In a bath's circulating pump, liquid returning from a hose enters a middle chamber. An impeller in the chamber above draws it out. This part divides the two chambers.

Positions are from the casing's centre; 0° is to the right and 90° to the front.

- Each chamber's wall is a ring of 37 mm inside radius, 0.8 mm thick. Each ring has three tabs toward this part, 5.2 mm long and 1.3 mm high: at 0°, 120° and 240° on the upper ring, at 60°, 180° and 300° on the lower. No tab may stand proud.
- M4 studs with 6 mm sleeves: 41 mm radius, at 90°, 210° and 330°.
- Shaft spacer, 11 mm across, 7 mm forward of centre.
- Two fixed 12.7 mm tubes pass 9 mm either side, 28 mm rearward. The part is slid up over them.
- A heater surrounds the casing at 47.6 mm radius.
- 10 L/min; water, glycol or silicone oil, −20 to 200 °C.
- 1,500 a year.

A flat laser-cut disc is enough here, because the rings and sleeves beside it give the chambers their height. It is 1.5 mm 304 stainless, deburred and passivated. The 1.3 mm tabs end inside that thickness.

The disc is 90 mm across. That leaves 1.9 mm of metal outside the stud holes and 2.6 mm to the heater.

The eye is 24 mm and centred on the shaft, 7 mm off the disc's centre. Round the 11 mm spacer it leaves 357 mm², so 10 L/min passes at about 0.5 m/s.

Six slots of 1.1 × 5.7 mm locate both rings. The tabs from above and below are 60° apart, so each has a slot of its own, and all the slots lie clear of the studs.

The tube holes are 13.3 mm. The 0.3 mm all round lets the plate slide up over tubes that are already fixed, at the cost of a leak between the chambers. It is not a small one: the two gaps add up to 24.5 mm², and with 0.1 bar across the plate about 4 L/min of water slips back through them (24.5 mm² × 0.6 × 4.5 m/s). The impeller must move that on top of the 10 L/min, and the eye then carries 14 L/min at about 0.65 m/s.

CAD program (FreeCAD, mm):

```python
"""Suction plate."""

import math
import FreeCAD as App
import Part
from FreeCAD import Vector

PIPE_D = 12.7
SHAFT_OFF = 7
CONDUIT_X = 9
CONDUIT_OFF = -28
CASING_D = 90
CASING_T = 1.5
EYE_D = 24
BAND_R = 37
BAND_T = 0.8
TAB_ARC = 8
TABS_BELOW = 0
TABS_ABOVE = 60
POST_CIRCLE = 41
POSTS = [(POST_CIRCLE * math.cos(math.radians(a)), POST_CIRCLE * math.sin(math.radians(a))) for a in (90, 210, 330)]
SIDES = (-1, 1)


def casing_plate(eye, conduits, *tabs):
    plate = Part.makeCylinder(CASING_D / 2, CASING_T)
    cuts = []
    slot_w = BAND_T + 0.3
    slot_l = BAND_R * math.radians(TAB_ARC) + 0.5
    for start in tabs:
        for i in range(3):
            slot = Part.makeBox(slot_w, slot_l, CASING_T + 2,
                                Vector(BAND_R + BAND_T / 2 - slot_w / 2, -slot_l / 2, -1))
            slot.rotate(Vector(0, 0, 0), Vector(0, 0, 1), start + i * 120)
            cuts.append(slot)
    for x, y in POSTS:
        cuts.append(Part.makeCylinder(4.2 / 2, CASING_T + 2, Vector(x, y, -1)))
    cuts.append(Part.makeCylinder(eye / 2, CASING_T + 2, Vector(0, SHAFT_OFF, -1)))
    for side in conduits:
        cuts.append(Part.makeCylinder(PIPE_D / 2 + 0.3, CASING_T + 2,
                                      Vector(side * CONDUIT_X, CONDUIT_OFF, -1)))
    return plate.cut(cuts)


result = casing_plate(EYE_D, SIDES, TABS_BELOW, TABS_ABOVE)
Part.show(result)
```
